A palletizing robot's shoulder needs a housing for two opposed drives on one line, with the arm between them. Origin: shoulder axis, middle plane; X forward, angles upward from it.

- Base below, at −380 mm: M16 threads at X −176 (±72 across), −137 (±104), 10 and 88 (±46); 12 mm dowels at X −85 and 98
- Reducer each side: body 284, flange seat at 225, sixteen M12 on 304; its cover takes sixteen M16 on 386
- Between them: arm and crank, 270 across; their hubs sweep a 250 radius
- Link pin, crank's side: 350 from the axis at 154°, link centred at 258; 84 mm flange, six M8 on 64
- 38 mm stop pins, 198 from the axis at 281.25° (crank's side) and 168.75° (arm's side): 65 kN in a crash, 46 mm from the socket's mouth
- Each drive 5 kN m; 4 kN m reversing about the vertical
- The mill can't finish both bores in one set-up
- 150 a year

Both reducers must share one line, so cheeks and floor are one ductile iron casting; bolted cheeks would add two joints that could shift. The cheeks stand 280 mm apart, which leaves 5 mm beside each hub, and at least 2 mm at the rib that stands 3 mm proud inside the arm's cheek.

The torque about the vertical reverses in every cycle and passes down the cheeks' rims into the floor. The floor is 29 mm thick, and the rims run into it on a 16 mm radius, since a sharp corner there would start a crack. Between the rims the cheeks are thinned to 14 mm.

The first 284 mm bore is milled and gauged. It is the one on the arm's side: on the crank's side the horn stands 4 mm proud of the seat, and the piece would not lie flat. For the second, the piece lies on its finished face and is located by a ground plug in the first bore, which gets round the mill's short travel.

One cheek reaches back as a horn for the link pin. The stop pins stand 45 mm deep in bosses 84 mm across, with about 23 mm of iron round each mouth, so the pin bends first. A window in each cheek lets the motor leads out.

CAD program (CadQuery, mm):

```python
"""Turret, about the shoulder axis: X forward, Y up, Z along the axis toward the crank's side."""

import math
import cadquery as cq

SHOULDER = (300, 845)
LOWER_ANGLE = 110
HORN_LENGTH, HORN_ANGLE = 350, 154
DRAFT = 1.3
POCKET_DRAFT = 4
LEAD_IN = 0.8
PITCH = {3: 0.5, 4: 0.7, 5: 0.8, 6: 1, 8: 1.25, 10: 1.5, 12: 1.75, 16: 2, 20: 2.5}
CLEAR = {3: 3.4, 4: 4.5, 5: 5.5, 6: 6.6, 8: 9, 10: 11, 12: 13.5, 16: 17.5}
DRILL_PAST = 3  # pitches beyond the thread's depth
DOWEL_D = 12
ZERO_D = 10
ZERO_BOSS_R = 15
TOOLING = 8  # holes that hold a casting on the mill


def polar(radius, angle, about=(0, 0)):
    return about[0] + radius * math.cos(math.radians(angle)), about[1] + radius * math.sin(math.radians(angle))


def circle(diameter, count, start=0, about=(0, 0)):
    return [polar(diameter / 2, start + k * 360 / count, about) for k in range(count)]


def paired(points):
    """Each point and its mirror image across the X axis."""
    return [(x, side * y) for x, y in points for side in (1, -1)]


def rectangle(x0, y0, x1, y1, r):
    return [(x0, y0, r), (x1, y0, r), (x1, y1, r), (x0, y1, r)]


def window(x, y, length, width, r, angle=0):
    c, s = polar(1, angle)
    return [(x + c * u - s * v, y + s * u + c * v, q) for u, v, q in rectangle(-length / 2, -width / 2, length / 2, width / 2, r)]


def swung(point, angle):
    """The point after a turn about the origin."""
    return polar(point[1], angle + 90, polar(point[0], angle))


HORN = polar(HORN_LENGTH, HORN_ANGLE)
RING_TOP = 465
TURRET_SCREWS = paired([(124, 72), (163, 104), (310, 46), (388, 46)])
TURRET_DOWELS = [(215, 0), (398, 0)]
CHEEK_IN, CHEEK_OUT, CHEEK_PAD, CHEEK_R, CHEEK_WALL = 140, 215, 225, 217, 14
TURRET_BOTTOM, TURRET_FLOOR = RING_TOP - SHOULDER[1], -350
CHEEK_FRONT = [(130, TURRET_BOTTOM - 10, 14), (186, -125, 120), (CHEEK_R, -55, 150), (CHEEK_R, CHEEK_R, CHEEK_R - 2)]
FAR_CHEEK = CHEEK_FRONT + [(-CHEEK_R, CHEEK_R, CHEEK_R - 2), (-CHEEK_R, TURRET_BOTTOM - 10, 14)]
NEAR_CHEEK = CHEEK_FRONT + [(-379, CHEEK_R, 63), (-379, 112, 55), (-298, 52, 50), (-226, -135, 200), (-226, TURRET_BOTTOM - 10, 14)]
CHEEK_POCKET = [(-202, TURRET_FLOOR, 30), (114, TURRET_FLOOR, 20), (164, -112, 12), (-202, -112, 12)]
FLOOR_SIDE = [(2 - CHEEK_R, TURRET_BOTTOM - 10, 0), (127, TURRET_BOTTOM - 10, 0), (141, TURRET_FLOOR + 28, 0), (2 - CHEEK_R, TURRET_FLOOR + 28, 0)]
FLOOR_COVE = 16  # the cheeks' rims run into the floor on this radius
HORN_POCKET, HORN_WEB = [(-362, 200, 40), (-362, 120, 40), (-286, 64, 30), (-245, -20, 8), (-225, 90, 100), (-135, 200, 8)], 178
HORN_RAMP, HORN_CREASE, HORN_SLOPE = [(-316, 202, 5), (-316, 86, 10), (-286, 63, 30), (-240, -56, 5), (-200, -56, 5), (-200, 202, 5)], -212, 5  # the horn thickens toward its pin
CHEEK_HOLLOW = (200, 151, 184)  # radius, from and to
LUG, LUG_Z, LUG_HOLE, LUG_HOLE_D = [(110, 170, 5), (252, 168, 42), (208, -25, 5), (110, 0, 5)], (148, 186), (203, 128), 42
CHEEK_WINDOW, WINDOW_NOTCH = window(-5, -281, 176, 60, 29), rectangle(-36, -333, 20, -295, 8)
CLAMP_HOLES = [(x, -324) for x in (-80, -52, 36, 64)]
TOP_PAD, TOP_PAD_HOLES = rectangle(-72, 190, 72, 226, 5), paired([(x, CHEEK_IN + 21) for x in (-20, 60)])
FLOOR_TAB = (-310, 100)  # its rear end, its inner edge
CHEEK_RIB = window(157, -124, 44, 18, 6, -28)
CRANK_ZERO, CHEEK_ZERO_Z = (-216, -88), 176
TURRET_TOOLING, TOOLING_RECESS = circle(386, 4, 56.25), (24, 9)  # under the flanges
CASE_D = 284
CASE_SCREWS = circle(304, 16, 11.25)
FLANGE_R = 213
FLANGE_SCREWS = circle(386, 16)
FOOT_R = 168
ARM_ZERO = (231, 20)
CRASH_R, CRASH_ANGLES = 198, {1: 281.25, -1: 168.75}  # on the crank's side and on the arm's, each between two screws of its flange
CRASH_D = 38
CRASH_GROOVE = (35, 10)
CRASH_SET, CRASH_SET_Z, CRASH_SET_LEAN = (8, 25), 183, 15  # a set screw in its groove, with thread locker, keeps the pin, so a bent one is drawn straight out; it leans so that drill and key pass the cheek's rim
CRASH_SET_TIP = CRASH_GROOVE[0] / 2 + polar(CRASH_SET[0] / 2 - 0.6, CRASH_SET_LEAN)[1]
CRASH_MOUTH = 160
CRASH_FLOOR = 205
CRASH_BOSS_R = 42
CRASH_ROOM_R = 30
CRASH_PINS = {side: polar(CRASH_R, angle) for side, angle in CRASH_ANGLES.items()}
CRASH_RIB = window(CRASH_PINS[1][0] + 74, CRASH_PINS[1][1], 100, 16, 3)  # ties the boss on the crank's side to the cheek's rim; the other one stands in its rim
EYE_R = 52
EYE_HALF = 26
PIN_SCREWS = circle(64, 6, 30)
PIN_SEAT = [(84, 16)]
HORN_THREAD = 19
HOST_FACE = -EYE_HALF - 3
REAR_LINK_Z = 258
FLOOR_POSTS = [(158, 0)] + paired([(276, 104)])
POST_THREAD = (6, 11)


def outline(corners, inset=0):
    """A closed wire through corners (x, y, radius), moved in by inset."""
    points = [cq.Vector(x, y, 0) for x, y, _ in corners]
    sense = math.copysign(1, sum(a.cross(b).z for a, b in zip(points, points[1:] + points[:1])))
    bends = []
    for k, (point, (*_, radius)) in enumerate(zip(points, corners)):
        u, v = (point - points[k - 1]).normalized(), (points[(k + 1) % len(points)] - point).normalized()
        turn = math.atan2(u.cross(v).z, u.dot(v))
        left = cq.Vector(-u.y - v.y, u.x + v.x, 0).normalized()
        point = point + left * (sense * inset / math.cos(turn / 2))
        radius = radius and max(radius - inset * math.copysign(1, turn * sense), 0.5)
        reach = radius * abs(math.tan(turn / 2))
        bends.append((point - u * reach, point + left * math.copysign(radius / math.cos(turn / 2) - radius, turn), point + v * reach))
    edges = []
    for (start, middle, end), following in zip(bends, bends[1:] + bends[:1]):
        if (end - start).Length > 1e-6:
            edges.append(cq.Edge.makeThreePointArc(start, middle, end))
        edges.append(cq.Edge.makeLine(end, following[0]))
    return cq.Wire.assembleEdges(edges)


def drawn(corners, plane="XY", z=0):
    """The outline on a workplane, ready to be extruded or revolved."""
    sheet = cq.Workplane(plane).workplane(offset=z)
    return sheet.add(outline(corners).moved(sheet.plane.location)).toPending()


def slab(corners, z0, z1, parting=None, edge=(0, 0), draft=DRAFT):
    """The outline from z0 to z1, drafted away from the parting, with its lower and upper edge rounded."""
    parting = min(max(z0 if parting is None else parting, z0), z1)
    wires = [outline(corners, abs(z - parting) * math.tan(math.radians(draft))).translate(cq.Vector(0, 0, z)) for z in sorted({z0, parting, z1})]
    solid = cq.Workplane(obj=cq.Solid.makeLoft(wires, True))
    for end, radius in zip(("<Z", ">Z"), edge):
        if radius:
            solid = solid.faces(end).edges().fillet(radius)
    return solid


def prism(corners, z0, z1, plane="XY"):
    return drawn(corners, plane, z0).extrude(z1 - z0)


def pocket(corners, mouth, floor, radius=3):
    """A cast recess that narrows from its mouth to a rounded floor."""
    return slab(corners, min(mouth, floor), max(mouth, floor), mouth, (radius, 0) if floor < mouth else (0, radius), POCKET_DRAFT)


def spun(profile):
    """A solid of revolution about Z through (radius, z) or (radius, z, corner radius)."""
    return drawn([(*point, 0)[:3] for point in profile], "XZ").revolve(360, (0, 0, 0), (0, 1, 0))


def disc(at, r, z0, z1, parting=None, edge=(0, 0), draft=DRAFT):
    """A round boss, drafted like a slab."""
    parting = min(max(z0 if parting is None else parting, z0), z1)
    side = [(r - abs(z - parting) * math.tan(math.radians(draft)), z, edge[0] * (z == z0) + edge[1] * (z == z1)) for z in sorted({z0, parting, z1})]
    return spun([(0, z0), *side, (0, z1)]).translate((*at, 0))


def rod(at, d, z0, z1):
    return cq.Workplane("XY", origin=(*at, z0)).circle(d / 2).extrude(z1 - z0)


def mirrored(z0, z1, side):
    return sorted((side * z0, side * z1))


def seat(steps, through=False):
    """A stepped bore that goes down from z = 0, steps (diameter, depth), with a lead-in."""
    r = steps[0][0] / 2
    profile, above = [(0, 0.5), (r + LEAD_IN, 0.5), (r + LEAD_IN, 0)], LEAD_IN
    for k, (d, depth) in enumerate(steps):
        depth += through and k == len(steps) - 1
        profile += [(d / 2, -above), (d / 2, -depth)]
        above = depth
    return spun(profile + [(0, -above)])


def drilled(d, depth):
    """A drilled hole with its point."""
    return spun([(0, 0.5), (d / 2, 0.5), (d / 2, -depth), (0, -depth - 0.3 * d)])


def tapped(size, depth):
    """A blind thread, with the tap drill's hole beyond it."""
    core, deep = round(size - PITCH[size] + 0.001, 1), depth + DRILL_PAST * PITCH[size]
    return spun([(0, 0.5), (size / 2, 0.5), (size / 2, -depth), (core / 2, -depth), (core / 2, -deep), (0, -deep - 0.3 * core)])


def plain(d, depth):
    return rod((0, 0), d, -depth - 1, 0.5)


def cut(body, tool, points, z, side=1, plane="XY"):
    """Sinks the tool at each point into a face at height z that looks toward side."""
    if side < 0:
        tool = tool.rotate((0, 0, 0), (0, 1, 0), 180)
    shape = tool.val()
    return body.cut(cq.Workplane(plane).workplane(offset=z).pushPoints(points).eachpoint(lambda at: shape.moved(at), True))


def blend(body, feature, radius):
    """Adds the feature and rounds the inside corner where it meets the casting."""
    old = cq.Compound.makeCompound(body.edges().vals() + feature.edges().vals())
    return (
        body.union(feature)
        .edges()
        .filter(lambda e: old.distance(cq.Vertex.makeVertex(*e.positionAt(0.4).toTuple())) > 1e-3)
        .fillet(radius)
    )


ABOUT_Y = cq.Plane((0, 0, 0), (1, 0, 0), (0, 1, 0))  # for faces of an arm piece that look up or down
SET_FACES = {}
for side, (x, y) in CRASH_PINS.items():
    lean_x, lean_z = polar(1, 180 + side * CRASH_SET_LEAN)
    tip = cq.Plane((x - CRASH_SET_TIP, y, side * CRASH_SET_Z), (0, 1, 0), (lean_x, 0, lean_z))
    SET_FACES[side] = cq.Workplane(tip).workplane(offset=CRASH_SET[1]).plane
ORIGIN = [(0, 0)]


def on_floor(points):
    """Points of the ring's top, as the turret's floor has them."""
    return [(x - SHOULDER[0], y) for x, y in points]


def cheek_pocket(side):
    return pocket(CHEEK_POCKET, side * (CHEEK_IN - 1), side * (CHEEK_OUT - CHEEK_WALL), 6)


def turret_floor():
    """The floor between the cheeks, which sweeps up into their front and rear rims."""
    trough = cq.selectors.BoxSelector((-CHEEK_R - 50, TURRET_FLOOR - 2, -CHEEK_IN - 1), (CHEEK_R + 50, TURRET_FLOOR + 29, CHEEK_IN + 1))
    return (
        prism(FLOOR_SIDE, -CHEEK_IN - 12, CHEEK_IN + 12)
        .cut(prism(rectangle(TURRET_FLOOR - 1, -CHEEK_IN, 0, CHEEK_IN, FLOOR_COVE), -CHEEK_R, CHEEK_R, "YZ"))
        .edges(trough)
        .edges("not |X")
        .fillet(4)
        .cut(prism(CHEEK_POCKET, 1 - CHEEK_IN, CHEEK_IN - 1))
        .cut(cheek_pocket(1))
        .cut(cheek_pocket(-1))
    )


def turret_casting():
    r, low, high = CHEEK_HOLLOW
    turret = cq.Workplane("XY")
    for side, corners in ((1, NEAR_CHEEK), (-1, FAR_CHEEK)):
        turret = turret.union(slab(corners, *mirrored(CHEEK_IN, CHEEK_OUT, side), side * CHEEK_IN, (5, 12)[::side]))
        turret = blend(turret, disc((0, 0), FLANGE_R + 0.5, *mirrored(CHEEK_OUT - 15, CHEEK_PAD, side), side * CHEEK_IN), 5)
        turret = blend(turret, slab(LUG, *mirrored(*LUG_Z, side), side * CHEEK_IN, (3, 3)), 5)
        turret = blend(turret, slab(TOP_PAD, *mirrored(CHEEK_IN + 6, CHEEK_IN + 36, side), side * CHEEK_IN, (2, 2)), 3)
        ring = rod((0, 0), 2 * (FOOT_R + 6), -CHEEK_OUT, CHEEK_OUT).union(rod((0, 0), 2 * FLANGE_R, *mirrored(high, CHEEK_OUT, side)))
        turret = turret.cut(cheek_pocket(side).cut(ring))
        turret = turret.cut(disc((0, 0), r, *mirrored(low, high, side), edge=(8, 8), draft=0))
        turret = turret.cut(disc((0, 0), CASE_D / 2 - 3, *mirrored(CHEEK_IN - 1, CHEEK_PAD + 5, side), side * 2 * CHEEK_PAD))
        for opening in (CHEEK_WINDOW, WINDOW_NOTCH):
            turret = turret.cut(slab(opening, *mirrored(CHEEK_OUT - CHEEK_WALL - 2, CHEEK_OUT + 1, side), side * 2 * CHEEK_OUT, draft=POCKET_DRAFT))
        turret = turret.cut(rod(LUG_HOLE, LUG_HOLE_D, *mirrored(LUG_Z[0] - 1, LUG_Z[1] + 1, side)))
        for at in TURRET_TOOLING:
            turret = turret.cut(disc(at, TOOLING_RECESS[0] / 2 + 0.5, *mirrored(CHEEK_PAD - TOOLING_RECESS[1], CHEEK_PAD + 5, side), side * 2 * CHEEK_PAD, draft=POCKET_DRAFT))
    turret = turret.cut(pocket(HORN_POCKET, CHEEK_IN - 1, HORN_WEB, 5))
    turret = blend(turret, disc(HORN, EYE_R, CHEEK_OUT - 15, REAR_LINK_Z + HOST_FACE), 5)
    turret = turret.union(slab(HORN_RAMP, CHEEK_OUT - 14, CHEEK_OUT, edge=(0, 4)).rotate((HORN_CREASE, 0, CHEEK_OUT), (HORN_CREASE, 1, CHEEK_OUT), HORN_SLOPE))
    turret = turret.union(slab(CHEEK_RIB, -CHEEK_IN - 20, 3 - CHEEK_IN, edge=(0, 2.5)))
    turret = turret.union(slab(CRASH_RIB, CHEEK_IN + 10, CHEEK_OUT - 1, CHEEK_OUT - 1, (3, 0)))
    for side, at in CRASH_PINS.items():
        turret = turret.union(disc(at, CRASH_BOSS_R, *mirrored(CHEEK_IN, CHEEK_OUT - 1, side), side * CHEEK_IN, (0, 6)[::side]))
        turret = turret.cut(disc(at, CRASH_ROOM_R, *mirrored(CHEEK_IN - 1, CRASH_MOUTH, side), 0, (0, 4)[::side], POCKET_DRAFT))
    turret = turret.union(slab(window(*swung((ARM_ZERO[0] - 12, ARM_ZERO[1]), LOWER_ANGLE), 54, 2 * ZERO_BOSS_R, 12, LOWER_ANGLE), -CHEEK_ZERO_Z, -CHEEK_IN - 6, -CHEEK_IN, (3, 3)))
    turret = turret.union(turret_floor())
    turret = turret.union(slab(rectangle(FLOOR_TAB[0], TURRET_BOTTOM - 10, -CHEEK_R + 12, TURRET_FLOOR + 4, 5), FLOOR_TAB[1], CHEEK_OUT - 1, CHEEK_IN, (4, 4)))
    turret = cut(turret, disc((0, 0), TOOLING_RECESS[0] / 2, TURRET_BOTTOM - 15, TURRET_BOTTOM + 5), on_floor(TURRET_SCREWS), 0, plane=ABOUT_Y)
    return turret.cut(prism(rectangle(-400, TURRET_BOTTOM - 30, 300, TURRET_BOTTOM, 0), -CHEEK_PAD, CHEEK_PAD))


floor = TURRET_FLOOR - 1 - TURRET_BOTTOM
turret = turret_casting()
for side in (1, -1):
    turret = cut(turret, seat([(CASE_D, CHEEK_PAD - CHEEK_IN)], through=True), ORIGIN, side * CHEEK_PAD, side)
    turret = cut(turret, tapped(12, 24), CASE_SCREWS, side * CHEEK_PAD, side)
    turret = cut(turret, tapped(16, 28), FLANGE_SCREWS, side * CHEEK_PAD, side)
    turret = cut(turret, plain(6, CHEEK_WALL + 2), CLAMP_HOLES, side * CHEEK_OUT, side)
    turret = cut(turret, plain(TOOLING, CHEEK_PAD - CHEEK_IN), TURRET_TOOLING, side * CHEEK_PAD, side)
turret = cut(turret, seat(PIN_SEAT), [HORN], REAR_LINK_Z + HOST_FACE)
turret = cut(turret, tapped(8, HORN_THREAD), [(HORN[0] + x, HORN[1] + y) for x, y in PIN_SCREWS], REAR_LINK_Z + HOST_FACE - PIN_SEAT[0][1])
turret = cut(turret, plain(CLEAR[16], floor), on_floor(TURRET_SCREWS), TURRET_BOTTOM, -1, ABOUT_Y)
turret = cut(turret, tapped(8, 12), TOP_PAD_HOLES, TOP_PAD[2][1], plane=ABOUT_Y)
turret = cut(turret, plain(DOWEL_D, floor), on_floor(TURRET_DOWELS), TURRET_BOTTOM, -1, ABOUT_Y)
turret = cut(turret, tapped(*POST_THREAD), on_floor(FLOOR_POSTS), TURRET_FLOOR - 1, plane=ABOUT_Y)
for side, at in CRASH_PINS.items():
    turret = cut(turret, drilled(CRASH_D, CRASH_FLOOR - CRASH_MOUTH), [at], side * CRASH_MOUTH, -side)
    turret = cut(turret, plain(CRASH_SET[0], CRASH_SET[1] + 2), ORIGIN, 1, plane=SET_FACES[side])
turret = cut(turret, plain(ZERO_D, CHEEK_ZERO_Z - CHEEK_IN), [swung(ARM_ZERO, LOWER_ANGLE)], -CHEEK_ZERO_Z, -1)
turret = cut(turret, plain(ZERO_D, CHEEK_OUT - CHEEK_IN), [CRANK_ZERO], CHEEK_OUT)

result = turret
```
